Turns the disc of a butterfly valve in a 40 mm vacuum line through 90 degrees. Positions run along the spindle from the line's centre, plus towards the motor.

- Disc: stainless, 39.6 mm across, 1.5 mm thick, centred on the axis; M3 screws at ±10.
- Far end: plastic bush, 6 mm bore, from -26.5 to -20; blind floor at -27.
- Motor side: 8.1 mm bore from 20 to 28.5, where O-rings must seal against air; ball bearing 688 (8 mm bore) from 30 to 35, put on from the motor end.
- Then a sensor collar (8.02 mm bore) at 45 to 53, and a coupling (8 mm bore) from 54.5, with the motor's half starting at 67.
- Torque 0.42 N m; 1 bar across the shut disc, 125 N.
- Exhaust gas with oxygen. 30 a year.

The bores set a stepped shaft, 91 mm long, turned from 316L because it meets the exhaust.

A 5.94 mm journal runs in the bush. The main part is 8.005 mm, a light press fit for the bearing. Beyond it the tail drops to 7.98 mm, so bearing, collar and coupling slip over it freely.

Two grooves with a 5 mm root take O-rings of 2 mm cord. In the 8.1 mm bore they are squeezed by 22%.

A flat, milled 0.75 mm past the centre, puts the middle of the 1.5 mm disc on the axis. It leaves 3.25 mm of metal, tapped through for the screws, and there the shaft is weakest. Under 125 N the shaft alone would see about 360 MPa at the screw hole nearer the motor, too much for 316L. It relies on the screwed-on disc to share the load, which is to be tested. Making the flat shallower would push the disc off centre.

CAD program (CadQuery, mm):

```python
"""Throttle spindle."""

import cadquery as cq

SIDES = (-1, 1)
JOURNAL = 6
KF = {16: (30, 17.2, 20, 16), 40: (55, 41.2, 44.5, 40)}
THROTTLE_FLAT = 35
SPINDLE_D = 8
SPINDLE_END = 65
SPINDLE_RINGS = (22.6, 26.6)
DISC_T = 1.5
DISC_SCREW = 10
SPINDLE_JOURNAL = 7
BUSH_FLOOR = 27
SPINDLE_SEAT, SPINDLE_TAIL = SPINDLE_D + 0.005, SPINDLE_D - 0.02  # the bearing slips over the tail and is pressed on the seat (k5)


def turned(profile):
    """A closed profile of (radius, z), revolved about the Z axis."""
    return cq.Workplane("XZ").polyline(profile).close().revolve(360, (0, 0, 0), (0, 1, 0))


r, tail, journal, tip = SPINDLE_SEAT / 2, SPINDLE_TAIL / 2, (JOURNAL - 0.06) / 2, 1 - BUSH_FLOOR
grooves = [p for z in SPINDLE_RINGS for p in ((r, z - 1.35), (2.5, z - 1.35), (2.5, z + 1.35), (r, z + 1.35))]
spindle = turned([(0, tip), (journal - 0.5, tip), (journal, tip + 0.5), (journal, tip + SPINDLE_JOURNAL), (r, tip + SPINDLE_JOURNAL), *grooves,
                  (r, THROTTLE_FLAT), (tail, THROTTLE_FLAT + 1), (tail, SPINDLE_END - 1), (tail - 0.5, SPINDLE_END), (0, SPINDLE_END)])
spindle = spindle.cut(
    cq.Workplane("XY").box(2 * SPINDLE_D, SPINDLE_D, KF[40][3]).translate((0, (SPINDLE_D - DISC_T) / 2, 0))
)
spindle = spindle.cut(
    cq.Workplane("XZ").pushPoints([(0, s * DISC_SCREW) for s in SIDES]).circle(3 / 2).extrude(SPINDLE_D)  # M3
)

result = spindle
```
